- Sprung contact in a mower's nose; it carries 2 A from a charging station each time the mower drives in.
- Datum: fixing hole's axis, and the seating plane against which the strip's upper face lies; x toward the nose, z up.
- Fixing: M3 screw from below through an 8 mm boss. A bar supports the strip from above at x = 7, up to its front edge at x = 7.9.
- Fences 16.5 mm apart beside the strip, from x = -4 to 14.
- Station: a fixed dome slides in from the nose and stops at x = 33, its top at z = +0.5. It may arrive up to 2 mm high.
- Room: x = -15 to 52; above the strip 2.5 mm up to x = 22, then 20 mm.
- Wet, with fertiliser dust; several dockings a day for years.
- 60,000 a year.

The part must be conductor and spring at once. Phosphor bronze is both, and nickel plating keeps its face clean in the wet. A progressive die pierces, bends and parts it off.

The strip is 16 mm wide, to lie between the fences, and 0.6 mm thick. Its underside rests at z = -0.6, so the dome lifts it by 1.1 mm. With 25 mm of free length from the bar, the stiffness is 3 × 110,000 × 0.288 / 25³ = 6 N/mm. The contact force is about 7 N, enough to wipe dirt aside. Bending stress is 6.7 × 25 / 0.96 = 174 MPa, low for spring bronze through years of docking.

The flat runs on to x = 36, past the dome's resting place. There the end turns up by 35 degrees for 12 mm. That ramp slides over a dome 2 mm high, at about 490 MPa in the strip, where a straight end would butt against it. A single 3.2 mm hole takes the screw; the fences stop the strip from turning.

CAD program (CadQuery, mm):

```python
"""Charging contact. A leaf with a turned-up lead-in; its origin lies on the fixing hole's axis, in the underside, so the seating plane is at z = 0.6 here."""

import math

import cadquery as cq

CONTACT_W = 16
CONTACT_T = 0.6
CONTACT_FLAT = (-7, 36)
CONTACT_TIP = 12
CONTACT_ANGLE = 35
CONTACT_BEND = 2

start, end = CONTACT_FLAT
angle = math.radians(CONTACT_ANGLE)
outer = CONTACT_BEND + CONTACT_T

contact = (
    cq.Workplane("XZ")
    .moveTo(start, 0)
    .lineTo(end, 0)
    .tangentArcPoint((outer * math.sin(angle), outer * (1 - math.cos(angle))))
    .polarLine(CONTACT_TIP, CONTACT_ANGLE)
    .polarLine(CONTACT_T, CONTACT_ANGLE + 90)
    .polarLine(CONTACT_TIP, CONTACT_ANGLE + 180)
    .tangentArcPoint((end, CONTACT_T), relative=False)
    .lineTo(start, CONTACT_T)
    .close()
    .extrude(CONTACT_W / 2, both=True)
    .cut(cq.Workplane("XY").circle(1.6).extrude(CONTACT_T))
)

result = contact
```
